Two racks of module 1.25 and 20 degrees, with pitch lines 11.25 mm either side of this shaft, turn it through 90 degrees to drive a valve; 29.7 Nm at most. Heights are from the racks' centre line. The racks' teeth lie in an 18.2 mm wide channel, and cheeks beside it run 9.6 mm from the axis. The shaft enters the housing from below, through a 26 mm seat that starts at -25 and holds a 23.5 x 1.5 mm O-ring and a split bearing 2.5 x 1.4 mm. Above are a 14.2 mm bush whose flange starts at 19.7, an 11 x 2 mm O-ring in a 14.5 mm seat from 24.5 to 27.5, and a washer whose top at 29.5 needs a 14 x 1 mm circlip. The valve's 11 mm square stem, 12 mm long, enters at -27.5 at any 45 degrees. The top, at 48, takes a 4 mm tang, an M6 screw and a hub with flats 10 mm apart. 10,000 a year, in damp rooms.

The racks fix 18 teeth. I turn the shaft from C45 bar, hob it, broach the socket, harden the teeth and nickel-plate it all against the damp.

The socket is a star of two 11.05 mm squares, 14 mm deep, and ends below the teeth. The 19 mm neck around its tip is the thin place: about 1.9 mm of wall at the star's corners. Taken as a tube of 19 by 15.2 mm, it sees 29,700 Nmm / 795 mm³ = 37 MPa, which is low for C45. The neck is also smaller than the 19.4 mm tooth root, so the hob can run out, and it stays 0.1 mm clear of the racks' cheeks. The hob may be 40 mm across at most: it then reaches 10.7 mm past its centre at the lower journal's radius, and that journal begins 11 mm below the teeth. A common hob of 50 mm would nick it.

The tips are ground down to 24.1 mm, so the racks' gaps can be shallow and well rounded. The lower journal is 25.6 mm, larger than the teeth, and the whole shaft passes up through the 26 mm seat.

A shoulder at 19.4 leaves 0.3 mm of end play under the bush.

CAD program (CadQuery, mm):

```python
"""Pinion."""

from math import acos, cos, pi, radians, sin, tan
import cadquery as cq

M6 = (6, 1, 5, 14, 16, 6.6)
DRILL_POINT = 140
SIDE = 56
TOP = SIDE / 2
LOWER_SEAT = 26
SEAL_SEAT = 14.5
SPOT_Z = 20.7
WASHER_Z = TOP - 0.5
MODULE = 1.25
TEETH = 18
PRESSURE_ANGLE = 20
BACKLASH = 0.15
TOPPING = 0.45
PITCH_R, PITCH = MODULE * TEETH / 2, pi * MODULE
TIP_R, ROOT_R = PITCH_R + MODULE - TOPPING, PITCH_R - 1.25 * MODULE
LOWER_RING = (23.5, 1.5, 0.15)
UPPER_RING = (11, 2, 0.15)
GROOVE_WIDE = 1.3
BAND_T = 1.4
BAND_W = 2.5
PLAY = 0.2
SHAFT_FOOT, SHAFT_TOP = 0.5 - TOP, TOP + 20  # VDI/VDE 3845: 20 high
JOURNAL_D, JOURNAL_LOW, JOURNAL_TOP, NECK_D, SHAFT_D, SHAFT_CHAMFER = 25.6, -24.8, -18, 19, 14, 0.5
GEAR_LOW, GEAR_HIGH, NECK_ROUND, TOOL_NOSE, FOOT_CHAMFER = -7, 8, 0.5, 0.4, 0.3  # the hob runs out over the neck
LOWER_BAND_AT, LOWER_RING_AT, UPPER_RING_AT = -20.05, -23.1, 25.6
STAR, STAR_DEPTH, STAR_PILOT, PILOT_DEPTH, STAR_SINK = 11.05, 14, 11.5, 16.5, 14  # ISO 5211, for a square of 11
FLATS, FLATS_H, SLOT_W, SLOT_H = 10, 12, 4.1, 4  # VDI/VDE 3845 drive for a switch box's tang of 4
WASHER_T = 1
END_PLAY = 0.3
CLIP_BORE, CLIP_T, CLIP_GROOVE_W = 13.4, 1, 1.1  # DIN 471 14 x 1
SHOULDER_Z, CLIP_Z = SPOT_Z - WASHER_T - END_PLAY, WASHER_Z + 2 * WASHER_T
DOWN = (True, True, False)


def slope(angle):
    return tan(radians(angle))


def turned(corners):
    """A round solid about Z from its half section (r, z)."""
    return cq.Workplane("XZ").polyline(corners).close().revolve(360, (0, 0, 0), (0, 1, 0))


def tube(outer, inner, low, high):
    return turned([(inner / 2, low), (outer / 2, low), (outer / 2, high), (inner / 2, high)])


def drilled(d, depth, point=DRILL_POINT):
    """The room of a drilled hole, from z = 0 downward."""
    return turned([(0, 0), (0, -depth - d / 2 * slope(90 - point / 2)), (d / 2, -depth), (d / 2, 0)])


def tapped(thread, point=DRILL_POINT):
    """The room of a countersunk, tapped blind hole, from z = 0 downward."""
    d, _, core, depth, drill_depth, sink = thread
    return turned([(0, 0), (0, -drill_depth - core / 2 * slope(90 - point / 2)), (core / 2, -drill_depth),
                   (core / 2, -depth), (d / 2, -depth), (d / 2, -(sink - d) / 2), (sink / 2, 0)])


def ring_groove(seat, ring, at):
    """Root diameter and flanks of the groove for an O-ring that seals in this seat."""
    width = round(GROOVE_WIDE * ring[1], 1)
    return seat - 2 * (1 - ring[2]) * ring[1], at - width / 2, at + width / 2


def band_groove(seat, at):
    """Root diameter and flanks of the groove for a band that runs in this seat."""
    return seat - PLAY - 2 * BAND_T, at - (BAND_W + PLAY) / 2, at + (BAND_W + PLAY) / 2


SHAFT_GROOVES = [ring_groove(LOWER_SEAT, LOWER_RING, LOWER_RING_AT), band_groove(LOWER_SEAT, LOWER_BAND_AT),
                 (CLIP_BORE, SHOULDER_Z, SHOULDER_Z + CLIP_GROOVE_W),  # relief at the shoulder
                 ring_groove(SEAL_SEAT, UPPER_RING, UPPER_RING_AT), (CLIP_BORE, CLIP_Z + CLIP_T - CLIP_GROOVE_W, CLIP_Z + CLIP_T)]


def tooth_gap():
    """The room between two involute teeth, about +X."""
    base_r, involute = PITCH_R * cos(radians(PRESSURE_ANGLE)), lambda a: tan(a) - a
    at_pitch = (PITCH / 2 + BACKLASH) / (2 * PITCH_R)
    radii = [base_r + (TIP_R + 0.5 - base_r) * (i / 6) ** 2 for i in range(7)]
    angles = [at_pitch + involute(acos(min(1, base_r / r))) - involute(radians(PRESSURE_ANGLE)) for r in radii]
    left, right = ([(r * cos(a), way * r * sin(a)) for r, a in zip(radii, angles)] for way in (1, -1))
    return (
        cq.Workplane("XY", origin=(0, 0, GEAR_LOW))
        .moveTo(*left[0])
        .spline(left[1:], includeCurrent=True)
        .lineTo(*right[-1])
        .spline(right[-2::-1], includeCurrent=True)
        .threePointArc((ROOT_R, 0), left[0])
        .close()
        .extrude(GEAR_HIGH + NECK_ROUND - GEAR_LOW)
    )


SHAFT_PROFILE = [(NECK_D / 2 - FOOT_CHAMFER, SHAFT_FOOT), (NECK_D / 2, SHAFT_FOOT + FOOT_CHAMFER), (NECK_D / 2, JOURNAL_LOW),
                 (JOURNAL_D / 2, JOURNAL_LOW), (JOURNAL_D / 2, JOURNAL_TOP), (NECK_D / 2, JOURNAL_TOP),
                 (NECK_D / 2, GEAR_LOW), (TIP_R, GEAR_LOW), (TIP_R, GEAR_HIGH), (NECK_D / 2, GEAR_HIGH), (NECK_D / 2, SHOULDER_Z),
                 (SHAFT_D / 2, SHOULDER_Z), (SHAFT_D / 2, SHAFT_TOP - SHAFT_CHAMFER), (SHAFT_D / 2 - SHAFT_CHAMFER, SHAFT_TOP)]


def neck_edge(z):
    """Picks the round edge of the neck at this height."""
    return lambda e: (e.geomType() == "CIRCLE" and abs(e.radius() - NECK_D / 2) < 1e-4
                      and abs(e.Center().z - z) < 1e-4)


pinion = turned([(0, SHAFT_FOOT), *SHAFT_PROFILE, (0, SHAFT_TOP)])
for z, radius in ((JOURNAL_LOW, TOOL_NOSE), (JOURNAL_TOP, NECK_ROUND), (GEAR_HIGH, TOOL_NOSE)):
    pinion = pinion.edges().filter(neck_edge(z)).fillet(radius)
for groove in SHAFT_GROOVES:
    pinion = pinion.cut(tube(LOWER_SEAT, *groove))

gap = tooth_gap()
for i in range(TEETH):
    pinion = pinion.cut(gap.rotate((0, 0, 0), (0, 0, 1), (i + 0.5) * 360 / TEETH))

# Top: flats, slot and the thread for the indicator
flats = (
    cq.Workplane("XY", origin=(0, 0, SHAFT_TOP - FLATS_H))
    .pushPoints([(0, -(FLATS + SHAFT_D) / 2), (0, (FLATS + SHAFT_D) / 2)])
    .box(SHAFT_D, SHAFT_D, FLATS_H, centered=DOWN)
)
slot = cq.Workplane("XY", origin=(0, 0, SHAFT_TOP - SLOT_H)).box(SHAFT_D, SLOT_W, SLOT_H, centered=DOWN)
pinion = pinion.cut(flats).cut(slot).cut(tapped(M6).translate((0, 0, SHAFT_TOP)))

# Foot: the star, with a lead-in for the stem and room for chips behind it
pilot = drilled(STAR_PILOT, PILOT_DEPTH).rotate((0, 0, 0), (1, 0, 0), 180).translate((0, 0, SHAFT_FOOT))
lead_in = turned([(0, SHAFT_FOOT), (STAR_SINK / 2, SHAFT_FOOT), (0, SHAFT_FOOT + STAR_SINK / 2)])
pinion = pinion.cut(pilot).cut(lead_in)

# Two squares, so that the stem fits at every 45 degrees
square = (
    cq.Workplane("XY", origin=(0, 0, SHAFT_FOOT))
    .rect(STAR, STAR)
    .extrude(STAR_DEPTH)
    .edges("|Z")
    .fillet(NECK_ROUND)
)
for turn in (0, 45):
    pinion = pinion.cut(square.rotate((0, 0, 0), (0, 0, 1), turn))

result = pinion
```
